- Marks the zero position of a robot's forearm, which rolls about its own axis.
- Fixed side: a milled pad on the elbow, 76 mm from the roll axis, with two M5 threads 18 mm apart, square to the axis.
- Turning side: a flange of 74 mm radius with a 4 mm hole in its rim, 42 mm further along the axis than the threads. At zero the hole faces the pad's side.
- A reducer's flange, 73.5 mm in radius, lies between them and must be cleared.
- A fitter pushes a 4 mm gauge pin through by hand; no other load.
- One per robot, 400 a year.

The fixed pad stands 2 mm further out than the turning rim, so a flat plate can reach over the reducer without touching it. No bend is needed.

I cut a T from 3 mm S235. Its foot, 32 x 16 mm, takes the two M5 screws. Its arm is 14 mm wide and runs out to the gauge hole, 42 mm away. The outline and screw holes come straight from the laser. The gauge hole is reamed to 4 mm, because its play goes directly into the zero.

The screw holes are 5.5 mm, so the plate can tilt on its two screws and move the gauge hole by over 1 mm, or 0.9° at that radius. It therefore stays on the robot once the axis has been zeroed, and is blackened against rust. Staying on keeps the zero but doesn't make it true. So the screws stay loose until the wrist is on. Then, and whenever they have been loosened, the forearm is turned until the wrist's hinge is parallel to the elbow's, the pin is pushed through the plate into the flange, and only then are the screws tightened.

The model, in build123d:

```python
"""Zero plate. It reaches over the forearm's reducer; a pin through it drops into the forearm flange at zero.

The origin lies on the pad, midway between the screws and 76 mm from the roll axis. X runs along that axis toward the flange, Z away from it.
ZERO_PLATE_X and J4_ZERO_X place the screws and the gauge hole along the roll axis, counted from the elbow's hinge.
"""

from math import asin, atan2, cos, pi, radians, sin, tan
from build123d import *

CLEAR = {3: 3.4, 4: 4.5, 5: 5.5, 6: 6.6, 8: 9, 10: 11, 16: 18}
POINT, JIG_POINT = 140, 118  # carbide drills, and the twist drills of the jigs
ZERO_D, ZERO_DEPTH = 4, 6  # the gauge pin's hole; the cut is deeper than the plate is thick
ZERO_PLATE_X = 196
ZERO_PLATE_T = 3
ZERO_PLATE_SCREWS = 18
J4_ZERO_X = 238


def corners(*points):
    """The rounds of a polygon that runs counter-clockwise through corners (x, y, radius)."""
    rounds = []
    for before, (x, y, r), after in zip(points[-1:] + points[:-1], points, points[1:] + points[:1]):
        a, b = (Vector(p[0] - x, p[1] - y).normalized() for p in (before, after))
        centre = Vector(x, y) + (a + b) * (r / abs(b.cross(a).Z))
        rounds.append((centre.X, centre.Y, r if b.cross(a).Z > 0 else -r))
    return rounds


def outline(rounds, grow=0):
    """The wire that a belt would take counter-clockwise over rounds (x, y, radius; negative is hollow)."""
    rounds = [(Vector(x, y), r + grow) for x, y, r in rounds]
    if len(rounds) == 1:
        return Wire.make_circle(rounds[0][1], Plane(rounds[0][0]))
    ways = [atan2((d := b - a).Y, d.X) + asin((ra - rb) / d.length) for (a, ra), (b, rb) in zip(rounds, rounds[1:] + rounds[:1])]
    edges = []
    for k, (centre, r) in enumerate(rounds):
        on = lambda way, centre=centre, r=r: centre + Vector(sin(way), -cos(way)) * r
        turn = (ways[k] - ways[k - 1]) % (2 * pi) - (2 * pi if r < 0 else 0)
        if r:
            edges.append(Edge.make_three_point_arc(on(ways[k - 1]), on(ways[k - 1] + turn / 2), on(ways[k])))
        edges.append(Edge.make_line(on(ways[k]), on(ways[k], *rounds[(k + 1) % len(rounds)])))
    return Wire(edges)


def revolved(profile, plane=Plane.XY, arc=360):
    """A profile of (radius, height) turned about the plane's normal."""
    section = Face(Wire.make_polygon([(r, 0, z) for r, z in profile]))
    return plane.location * Solid.revolve(section, arc, Axis.Z)


def facing(way, x=0, y=0, z=0):
    """A plane through a point that looks along a link's axis."""
    normal = {"+X": (1, 0, 0), "-X": (-1, 0, 0), "+Y": (0, 1, 0), "-Y": (0, -1, 0), "+Z": (0, 0, 1), "-Z": (0, 0, -1)}[way]
    return Plane((x, y, z), x_dir=(0, 1, 0) if "X" in way else (1, 0, 0), z_dir=normal)


def cut_at(plane, spots, tool):
    add([plane.location * Pos(*spot) * tool for spot in spots], mode=Mode.SUBTRACT)


def point(d, depth, angle=POINT):
    return [(d / 2, -depth), (0, -depth - d / 2 / tan(radians(angle / 2)))]


def pin_hole(plane, spots, d, depth):
    """Drilled in a jig, and reamed; in this plate it goes right through."""
    cut_at(plane, spots, revolved([(0, 1), (d / 2, 1), (d / 2, -depth), *point(d - 0.2, depth, JIG_POINT)]))


def zero_hole(plane):
    pin_hole(plane, [(0, 0)], ZERO_D, ZERO_DEPTH)


ZERO_PLATE_SPOTS = [(0, side * ZERO_PLATE_SCREWS / 2) for side in (1, -1)]


def zero_plate_face():
    reach, half = J4_ZERO_X - ZERO_PLATE_X + 7, ZERO_PLATE_SCREWS / 2 + 7
    with BuildSketch() as face:
        add(Face(outline(corners((-8, -half, 2), (8, -half, 2), (8, -7, 2), (reach, -7, 3), (reach, 7, 3), (8, 7, 2), (8, half, 2), (-8, half, 2)))))
        with Locations(*ZERO_PLATE_SPOTS):
            Circle(CLEAR[5] / 2, mode=Mode.SUBTRACT)
    return face.sketch


with BuildPart() as plate:
    extrude(zero_plate_face(), amount=ZERO_PLATE_T)
    zero_hole(facing("+Z", J4_ZERO_X - ZERO_PLATE_X, 0, ZERO_PLATE_T))

result = plate.part
```
